- Job: hold at least 2 litres for cattle, and carry the inlet, valve and nose paddle. 20,000 a year.
- Datum: wall face x = 0, centre plane y = 0, underside z = 0. Limits: x 360, width 255, z 175 mm.
- Wall: four M10 bolts with 25 mm washers; flat wall or round post.
- Brass tee, put in from above: upright axis x = 43.5, Ø26.5, z 93.5 to 142.5. Two flats, 28.2 mm apart at z 97 and 28.9 at z 129, take 30 Nm. Its branch (z = 118) ends at x = 73, Ø30.
- Valve: Ø24 body through the wall before the branch; its head bears at x = 77. A Ø4 peg enters above it at z = 136.5.
- Paddle: M5 hinge bolt at x = 85, z = 145, through a tube 59.1 long. The floor, z = 4, stops it. Lifted 12°, its lugs (front x = 90.9, z 113 to 131, y to ±29) need stops; its body keeps within ±26.
- Loads: 500 N down on the front edge, 150 N on the floor.
- Sun, dung, wet.

The shape joins a basin, a wall plate and a valve mount, so one injection moulding in UV-stabilised polypropylene does it without joints.

- **Basin:** an oval of 225 × 203 mm just below its rounded edge, 89 mm deep, with a 68 mm floor blend, holds about 2.4 litres. Walls are 4.5 mm at the sides and 5 mm at the front; the floor is 4 mm.
- **Leaning load:** the well's side walls run down as braces under the basin, and the rim's lip deepens to 13 mm at the front.
- **Tee:** a 3 mm shelf with a 26.9 mm hole carries it. Four ribs, 0.1 mm clear of the flats, lead the 30 Nm into the well's sides.
- **Valve:** the wall is 4 mm thick at its flat seat, which fills the space from x = 73 to 77, with a 24.2 mm hole.
- **Hinge:** the cheeks stand 59.2 mm apart, so the bolt closes them on the tube after 0.1 mm. Ribs inside them catch the lugs.
- **Plate:** cored from the back to keep its walls thin. Two 14 × 24 mm slots and two 12 mm holes take the bolts, and a notch centres a post.

The model, in FreeCAD:

```python
"""Bowl."""

import FreeCAD as App
import Part
from FreeCAD import Vector
from math import cos, radians, sin, tan

WALL, THIN_WALL, THICK_WALL, DRAFT, DEEP_DRAFT = 4, 3.5, 4.5, 1.2, 0.6
TOP, RIM, PARTING, LIP = 155, 93, 86.5, 84.5
BASIN_X, BASIN_A, BASIN_B = 202, 112.5, 101.5  # centre and half axes of the oval
FLOOR_B, FLOOR_R = 86, 68  # where the basin's wall would meet its floor, and their blend
MOUTH_R, RIM_W, RIM_R = 5, 13, 6
FRONT_X, FRONT_LIP = BASIN_X + BASIN_A + RIM_W, 80  # the lip deepens toward the front, where the animal leans
RIM_ARC = 100  # the rim follows the oval this far round from the front, then runs back to the plate
WEB = [(150, 103.5), (100, 85.5), (50, 73), (10, 69)]
RIDGE_TOP, RIDGE_KNEE, RIDGE_END, RIDGE_W, RIDGE_R = 108, 92, 195, 4.2, 300
SKIRT_X, SKIRT_Z, SKIRT_R = 38, 66, 40  # the lip sweeps down to the plate
PLATE_W, PLATE_BOTTOM, PLATE_EDGE, PLATE_T, PLATE_BEVEL, SEAM = 141, 35, 15, 21.5, 5, 0.4
PLATE_TOP_R, PLATE_BOTTOM_R, PLATE_EDGE_R, NOTCH_R, NOTCH_DEPTH = 15, 6, 1.5, 19, 5.5
HOLE_Y, SLOT_Z, SLOT_L, SLOT_W = 53, 128, 24, 14  # for M10 wall bolts or U-bolts, on DIN 7349 washers 25 across
HOLE_Z, HOLE_D = 54, 12
EAR_X, BORDER_W, BORDER_R = 17.7, 3.2, 4
POCKET, RIB, SLEEVE, RIB_PITCH = 14.3, 2, 2.5, 9  # the plate's cored back
SAVER_YS, SAVER_DEPTH, SAVER_D = (32, 64), 15.8, 5  # pins thin the walls where three of them meet
WINDOW_W, WINDOW_TOP, WINDOW_BOTTOM = 35, 147, 98
WELL_W, WELL_DRAFT, WELL_R, ROOT_R = 68, 1.6, 3.5, 2  # little lean and small blends keep the walls' feet thin
WELL_BACK, WELL_FRONT, MOUTH_FRONT, WELL_MOUTH = 17.6, 73.5, 73, 57.6
SHELF_Z, SHELF_T, SHELF_HOLE, DRAIN_R = 94.5, 3, 26.9, 7  # a shelf across the well holds the tee's lower leg, and drains at its corners
CRADLE_XS, CRADLE_T, CRADLE_TOP, CRADLE_PLAY = (36, 45), 2.8, 127, 0.1  # ribs on the shelf hold the tee by its flats
CHEEK_FRONT, CHEEK_GAP, CHEEK_R = 94, 58, 10
BEAD_BACK, BEAD_W, BEAD_Y, BEAD_R = 70, 3.3, 33.6, 1.2  # the cheek's thick edge stands out no further than the wall's foot
PAD_X, PAD_R, PAD_H = 45, 14, 6  # an ejector pad on each wall of the well
MARK_XS, MARK_Y, MARK_D, MARK_DEPTH = (PAD_X, 73.5), 31.4, 3.6, 0.3
CHUTE_FOOT = (110, 40)  # a slope leads the water down behind the paddle
BRACE_FOOT = (150, 7)  # the well's side walls end on the basin
BRACE_GAP, TIE_FRONT = WELL_W - 2 * THICK_WALL, 76.5  # its front wall runs down between these braces and ties their free edges
SEAT_BACK, SEAT_FRONT, SEAT_PAD_D, VALVE_HOLE = MOUTH_FRONT, MOUTH_FRONT + WALL, 31, 24.2
HINGE_X, HINGE_Z, HINGE_HOLE, HINGE_W, BOSS_D = 85, 145, 5.2, 67.2, 10
STOP_X = 91
STOP_Y = 26.5
STOP_T = 3.2
STOP_TOP = 133
TEE_X = 43.5
VALVE_Z = 118
TEE_AF = 28
DOWEL_UP = 18.5
DOWEL_D = 4


def lean(z, angle=DRAFT):
    """How far a drafted wall has leant at this height."""
    return abs(z - PARTING) * tan(radians(angle))


def on_valve_axis(diameter, up=0):
    """A cylinder through the seat's wall, on the valve's axis or above it."""
    return Part.makeCylinder(diameter / 2, WALL, Vector(SEAT_BACK, 0, VALVE_Z + up), Vector(1, 0, 0))


def on_hinge(side, diameter, depth):
    """A cylinder that runs in from the outer face of the near (-1) or far (1) cheek."""
    return Part.makeCylinder(diameter / 2, depth, Vector(HINGE_X, side * HINGE_W / 2, HINGE_Z), Vector(0, -side, 0))


def rounded(points, radii=None):
    """A closed outline with a radius for each corner."""
    radii = radii or [0] * len(points)
    corners = []
    for i, (corner, radius) in enumerate(zip(points, radii)):
        back = (points[i - 1] - corner).normalize()
        ahead = (points[(i + 1) % len(points)] - corner).normalize()
        half = back.getAngle(ahead) / 2
        reach = radius / tan(half)
        middle = corner
        if radius:
            middle = corner + (back + ahead).normalize() * (radius / sin(half) - radius)
        corners.append((corner + back * reach, middle, corner + ahead * reach))
    edges = []
    for i, (start, middle, end) in enumerate(corners):
        if radii[i]:
            edges.append(Part.Arc(start, middle, end).toShape())
        edges.append(Part.LineSegment(end, corners[(i + 1) % len(corners)][0]).toShape())
    return Part.Wire(edges)


def rounded_block(*sections):
    """An upright block with rounded corners, lofted through sections (z, back, front, width, radius)."""
    wires = []
    for z, back, front, width, radius in sections:
        corners = [(back, -width / 2), (front, -width / 2), (front, width / 2), (back, width / 2)]
        wires.append(rounded([Vector(x, y, z) for x, y in corners], [radius] * 4))
    return Part.makeLoft(wires, True, True)


def drafted_ribs(centres, length, width, top, foot):
    """Upright ribs of this size at their top, which widen toward their foot."""
    out = (top - foot) * tan(radians(DEEP_DRAFT))
    rib = rounded_block(
        (foot, -length / 2 - out, length / 2 + out, width + 2 * out, 0),
        (top, -length / 2, length / 2, width, 0),
    )
    return Part.makeCompound([rib.translated(Vector(x, y, 0)) for x, y in centres])


def across(points, radii=None):
    """A side view, drawn right through the product."""
    view = rounded([Vector(x, 150, z) for x, z in points], radii)
    return Part.Face(view).extrude(Vector(0, -300, 0))


def slab(half, below=DEEP_DRAFT, above=DEEP_DRAFT):
    """A slab along x that narrows by these angles below and above the parting."""
    rows = [(half - lean(0, below), 0), (half, PARTING), (half - lean(TOP + 5, above), TOP + 5)]
    outline = [Vector(0, y, z) for y, z in [*rows, *[(-y, z) for y, z in rows[::-1]]]]
    return Part.Face(rounded(outline)).extrude(Vector(BASIN_X, 0, 0))


def basin(grow=0):
    """The basin's hollow with its rounded mouth; with grow, a shape that much larger, up to the deck."""
    side = Vector(BASIN_B - FLOOR_B, 0, RIM - MOUTH_R - WALL).normalize()
    corner = Vector(FLOOR_B + grow * (1 - side.x) / side.z, 0, WALL - grow)
    top = RIM - WALL / 2 if grow else RIM + 0.15
    brim = corner + side * ((top - corner.z) / side.z)
    if grow:
        points = [Vector(0, 0, corner.z), corner, brim, Vector(0, 0, top)]
        radii = (0, FLOOR_R + grow, 0, 0)
    else:
        mouth = brim.x + MOUTH_R
        points = [
            Vector(0, 0, corner.z),
            corner,
            brim,
            Vector(mouth, 0, top),
            Vector(mouth + 2, 0, top + 20),
            Vector(0, 0, top + 20),
        ]
        radii = (0, FLOOR_R, MOUTH_R, 0, 0, 0)
    hollow = Part.Face(rounded(points, radii)).revolve(Vector(0, 0, 0), Vector(0, 0, 1), 360)
    oval = App.Matrix(BASIN_A / BASIN_B, 0, 0, BASIN_X, 0, 1, 0, 0, 0, 0, 1, 0, 0, 0, 0, 1)
    return hollow.transformGeometry(oval)


def rim_block(*levels):
    """The edge of rim and webs, lofted through levels (z, inset)."""
    wires = []
    for z, inset in levels:
        oval = Part.Ellipse(Vector(BASIN_X, 0, z), BASIN_A + RIM_W - inset, BASIN_B + RIM_W - inset)
        rim = Part.ArcOfEllipse(oval, radians(-RIM_ARC), radians(RIM_ARC)).toShape()
        points = [rim.valueAt(rim.LastParameter), *[Vector(x, y - inset, z) for x, y in WEB]]
        curve = Part.BSplineCurve()
        curve.interpolate(
            Points=points,
            InitialTangent=rim.tangentAt(rim.LastParameter),
            FinalTangent=Vector(-1, 0, 0),
        )
        web = curve.toShape()
        other = web.mirror(Vector(0, 0, 0), Vector(0, 1, 0))
        end = Part.LineSegment(points[-1], Vector(points[-1].x, -points[-1].y, z)).toShape()
        wires.append(Part.Wire([rim, web, end, other]))
    return Part.makeLoft(wires, True, True)


def chute(grow=0):
    """The room between the cheeks, and the slope from there into the basin."""
    x, z = CHUTE_FOOT
    view = [
        (SEAT_FRONT - lean(TOP + 5, DEEP_DRAFT) - grow, TOP + 5),
        (SEAT_FRONT - grow, PARTING - grow / 4),
        (x - grow, z - grow / 4),
        (x + 10, z - grow / 4),
        (x + 10, TOP + 5),
    ]
    return across(view).common(slab(CHEEK_GAP / 2 + grow, DEEP_DRAFT, -DEEP_DRAFT))


def make_deck():
    """The rolled rim, which runs back along a flat deck and rises to the plate as a ridge on each side."""
    low, high = SKIRT_Z - 5, RIDGE_TOP + 5
    beyond = Part.makeBox(FRONT_X, 2 * FRONT_X, 2 * FRONT_X, Vector(RIDGE_END + 5, -FRONT_X, -FRONT_X))
    recess = rim_block((RIM, RIDGE_W), (high, RIDGE_W - lean(high, DEEP_DRAFT))).cut(beyond)
    ridge = across(
        [(0, RIDGE_TOP), (RIDGE_KNEE, RIDGE_TOP), (RIDGE_END, RIM), (400, RIM), (400, 0), (0, 0)],
        (0, RIDGE_R, RIDGE_R, 0, 0, 0),
    )
    skirt = across(
        [(0, SKIRT_Z), (PLATE_EDGE + 1, SKIRT_Z), (SKIRT_X, LIP), (BASIN_X, LIP), (FRONT_X, FRONT_LIP), (FRONT_X, 0), (0, 0)],
        (0, 0, SKIRT_R, RIDGE_R, 0, 0, 0),
    )
    behind = Part.makeBox(PLATE_EDGE, 2 * FRONT_X, 2 * FRONT_X, Vector(1, -FRONT_X, -FRONT_X))
    deck = rim_block((low, lean(low)), (PARTING, 0), (high, lean(high))).common(ridge)
    edges = [e for e in deck.Edges if e.BoundBox.ZMin > RIM - 1 and not isinstance(e.Curve, Part.Line)]
    return (
        deck.makeFillet(RIM_R, edges)
        .cut(recess)
        .cut(skirt)
        .cut(rim_block((low, THICK_WALL - lean(low)), (RIM - WALL, THICK_WALL)))
        .cut(behind)
    )


def cored(y, z, length, radius, depth, draft):
    """An upright slot, or a round hole if it has no length, that runs into the plate from its back."""
    end = radius - depth * tan(radians(draft))
    if not length:
        return Part.makeCone(radius, end, depth, Vector(0, y, z), Vector(1, 0, 0))
    wires = []
    for x, r in ((0, radius), (depth, end)):
        top, bottom = Vector(x, y, z + length / 2), Vector(x, y, z - length / 2)
        side, up = Vector(0, r, 0), Vector(0, 0, r)
        wires.append(Part.Wire([
            Part.Arc(top + side, top + up, top - side).toShape(),
            Part.LineSegment(top - side, bottom - side).toShape(),
            Part.Arc(bottom - side, bottom - up, bottom + side).toShape(),
            Part.LineSegment(bottom + side, top + side).toShape(),
        ]))
    return Part.makeLoft(wires, True, True)


def plate_openings(depth, draft, grow=0):
    """Fixing holes and window."""
    window_z = (WINDOW_TOP + WINDOW_BOTTOM) / 2
    window_l = WINDOW_TOP - WINDOW_BOTTOM - WINDOW_W
    return [
        *[cored(y, SLOT_Z, SLOT_L - SLOT_W, SLOT_W / 2 + grow, depth, draft) for y in (-HOLE_Y, HOLE_Y)],
        *[cored(y, HOLE_Z, 0, HOLE_D / 2 + grow, depth, draft) for y in (-HOLE_Y, HOLE_Y)],
        cored(0, window_z, window_l, WINDOW_W / 2 + grow, depth, draft),
    ]


def rear_cores():
    """Holes, window and sink reliefs in the plate."""
    pins = [
        cored(side * y, RIM - WALL / 2, 0, SAVER_D / 2, SAVER_DEPTH, DRAFT)
        for y in SAVER_YS
        for side in (-1, 1)
    ]
    return plate_openings(PLATE_T, DEEP_DRAFT) + pins


def plate_outline(x, grow=0):
    """The plate's edge, moved outward by grow."""
    half = PLATE_W / 2 + grow / cos(radians(DRAFT))
    corners = [(half - lean(z), z) for z in (PLATE_BOTTOM - grow, PARTING, TOP + grow)]
    top_r, bottom_r = PLATE_TOP_R + grow, PLATE_BOTTOM_R + grow
    points = [Vector(x, y, z) for y, z in [*corners, *[(-y, z) for y, z in corners[::-1]]]]
    return rounded(points, (bottom_r, 0, top_r, top_r, 0, bottom_r))


def plate_rib(y, z, width, height):
    """A rib in the plate's cored back, which widens toward the plate's face."""
    wires = []
    for x, out in ((0, 0), (POCKET, POCKET * tan(radians(DRAFT)))):
        w, h = width / 2 + out, height / 2 + out
        wires.append(rounded([Vector(x, y - w, z - h), Vector(x, y + w, z - h), Vector(x, y + w, z + h), Vector(x, y - w, z + h)]))
    return Part.makeLoft(wires, True, True)


def make_plate():
    """The wall plate, cored from the back between ribs and bosses, with a notch for a post."""
    back = Part.makeLoft(  # it steps out at the seam
        [plate_outline(0, SEAM - PLATE_EDGE * tan(radians(DRAFT))), plate_outline(PLATE_EDGE, SEAM)], True, True
    )
    front = Part.makeLoft(
        [
            plate_outline(PLATE_EDGE),
            plate_outline(PLATE_T + 1, -(PLATE_T - PLATE_EDGE + 1) * tan(radians(PLATE_BEVEL))),
        ],
        True,
        True,
    )
    inset = SEAM - THIN_WALL
    hollow = Part.makeLoft(
        [plate_outline(0, inset), plate_outline(POCKET, inset - POCKET * tan(radians(DRAFT)))], True, True
    )
    ribs = [plate_rib(0, z, 2 * HOLE_Y, RIB) for z in (HOLE_Z, *[SLOT_Z + i * RIB_PITCH for i in (-1, 0, 1)])]
    ribs.append(plate_rib(0, PARTING, PLATE_W, RIB))
    for y in (-HOLE_Y, HOLE_Y, -(WELL_W - WALL) / 2, (WELL_W - WALL) / 2, 0):
        ribs.append(plate_rib(y, PARTING, RIB, TOP))
    pockets = hollow.cut(plate_openings(POCKET, -DRAFT, SLEEVE) + ribs)
    profile = [(0, 0), (EAR_X - 1, 0), (PLATE_T, PARTING), (PLATE_T - lean(TOP + 5, DEEP_DRAFT), TOP + 5), (0, TOP + 5)]
    sections = []  # the face lies back between two raised borders
    for z in (0, PARTING, 2 * PARTING):
        out = lean(z, DEEP_DRAFT)
        sections.append((z, EAR_X - out, EAR_X + PLATE_T + out, PLATE_W - 2 * BORDER_W + 2 * out, BORDER_R + out))
    plate = back.fuse(front).common(across(profile))
    edges = [e for e in plate.Edges if e.BoundBox.XMin > EAR_X and e.Length < PLATE_W - 10]
    return (
        plate.makeFillet(PLATE_EDGE_R, edges)
        .cut(rounded_block(*sections))
        .cut(pockets)
        .cut(Part.makeCylinder(NOTCH_R, TOP + 5, Vector(NOTCH_DEPTH - NOTCH_R, 0, 0)))
    )


def make_tower():
    """The plate and the block of the valve well, whose sides run down and forward as braces."""
    view = [
        (PLATE_EDGE, PLATE_BOTTOM + 1.5),
        BRACE_FOOT,
        (BRACE_FOOT[0], RIM - 1),
        (SEAT_FRONT + 1, RIM - 1),
        (SEAT_FRONT + 1, TOP),
        (PLATE_EDGE, TOP),
    ]
    under_chute = slab(BRACE_GAP / 2, -DEEP_DRAFT).common(
        across([(TIE_FRONT - lean(0, DEEP_DRAFT), 0), (BASIN_X, 0), (BASIN_X, PARTING), (TIE_FRONT, PARTING)])
    )
    savers = Part.makeCompound([
        Part.makeCylinder(SAVER_D / 2, PARTING, Vector(STOP_X - 2, y, 0)) for y in (STOP_Y + 0.3, -STOP_Y - 0.3)
    ])
    tower = make_plate().fuse(across(view).common(slab(WELL_W / 2, above=WELL_DRAFT)))
    edges = [
        e
        for e in tower.Edges
        if abs(e.CenterOfMass.x - EAR_X) < 1
        and abs(abs(e.CenterOfMass.y) - WELL_W / 2) < 3
        and abs(e.tangentAt((e.FirstParameter + e.LastParameter) / 2).z) > 0.9
    ]
    tower = tower.makeFillet(ROOT_R, edges)
    for y in (PAD_R - BEAD_Y, BEAD_Y - PAD_R):
        tower = tower.fuse(Part.makeCone(PAD_R - PAD_H / 2, PAD_R, PAD_H, Vector(PAD_X, y, TOP - PAD_H)))
    return tower.cut(under_chute.cut(chute(WALL))).cut(savers.cut(chute(THIN_WALL / 2)))


def make_cheeks():
    """The well's walls run on as cheeks, with a bead along their top and front."""
    inner = CHEEK_FRONT - BEAD_W
    view = across(
        [(BEAD_BACK, RIM - 1), (inner, RIM - 1), (CHEEK_FRONT + 1, LIP - 5), (CHEEK_FRONT, TOP), (BEAD_BACK, TOP)],
        (0, 0, 0, CHEEK_R, 0),
    )
    panel = across([(0, 0), (inner, 0), (inner, TOP - BEAD_W), (0, TOP - BEAD_W)], (0, 0, CHEEK_R - BEAD_W, 0))
    cheeks = view.common(slab(BEAD_Y + lean(TOP, DEEP_DRAFT)))
    edges = [
        e
        for e in cheeks.Edges
        if e.BoundBox.YLength < BEAD_Y and e.BoundBox.ZMax > HINGE_Z - 1 and e.CenterOfMass.x > BEAD_BACK + 1
    ]
    return cheeks.makeFillet(BEAD_R, edges).cut(panel.cut(slab(WELL_W / 2, above=WELL_DRAFT)))


def stop_ribs():
    centres = [(STOP_X + STOP_T / 2, side * (STOP_Y + WALL / 2)) for side in (-1, 1)]
    return drafted_ribs(centres, STOP_T, WALL, STOP_TOP, CHUTE_FOOT[1])


def well(way):
    """The room in the valve well above (1) or below (-1) its shelf's underside; each widens toward its open end."""
    levels, front, width, corner = ((SHELF_Z, TOP + 5), MOUTH_FRONT, WELL_MOUTH, WELL_R) if way > 0 else ((0, SHELF_Z), WELL_FRONT, BRACE_GAP, ROOT_R)
    sections = []
    for z in levels:
        out = way * (z - PARTING) * tan(radians(DEEP_DRAFT))
        sections.append((z, WELL_BACK - out, front + out, width + 2 * out, corner))
    return rounded_block(*sections)


def cradle():
    """The shelf, and the ribs on it that take the pipe's torque from the tee's flats into the well's sides."""
    ribs = drafted_ribs([(x, 0) for x in CRADLE_XS], CRADLE_T, WELL_W, CRADLE_TOP, SHELF_Z)
    drains = [
        Part.makeCylinder(DRAIN_R, SHELF_T, Vector(x, side * WELL_MOUTH / 2, SHELF_Z))
        for x in (WELL_BACK, MOUTH_FRONT)
        for side in (-1, 1)
    ]
    hole = Part.makeCylinder(SHELF_HOLE / 2, SHELF_T, Vector(TEE_X, 0, SHELF_Z))
    shelf = Part.makeBox(WELL_W, WELL_W, SHELF_T, Vector(TEE_X - WELL_W / 2, -WELL_W / 2, SHELF_Z)).cut([hole, *drains])
    return ribs.cut(slab(TEE_AF / 2 + CRADLE_PLAY, above=-DEEP_DRAFT)).fuse(shelf)


def make_bowl():
    below = Part.makeBox(2 * FRONT_X, 2 * FRONT_X, WALL, Vector(BASIN_X - FRONT_X, -FRONT_X, -WALL))
    bowl = (
        make_tower()
        .fuse(make_deck())
        .fuse(basin(THICK_WALL).cut(below))
        .cut(basin())
        .fuse(make_cheeks())
    )
    for room in [chute().cut(stop_ribs()), well(1).cut(cradle()), well(-1), *rear_cores()]:
        bowl = bowl.cut(room)
    marks = [
        Part.makeCylinder(MARK_D / 2, MARK_DEPTH, Vector(x, y, TOP - MARK_DEPTH))
        for x in MARK_XS
        for y in (-MARK_Y, MARK_Y)
    ]
    bowl = (
        bowl.cut(marks)
        .fuse(on_valve_axis(SEAT_PAD_D))  # flat seats for the tee and the housing's head
        .cut(on_valve_axis(VALVE_HOLE))
        .cut(on_valve_axis(DOWEL_D, DOWEL_UP))
    )
    for side in (-1, 1):
        bowl = bowl.fuse(on_hinge(side, BOSS_D, WALL / 2))
        bowl = bowl.cut(on_hinge(side, HINGE_HOLE, HINGE_W / 4))
    return bowl.removeSplitter()


result = make_bowl()
Part.show(result)
```
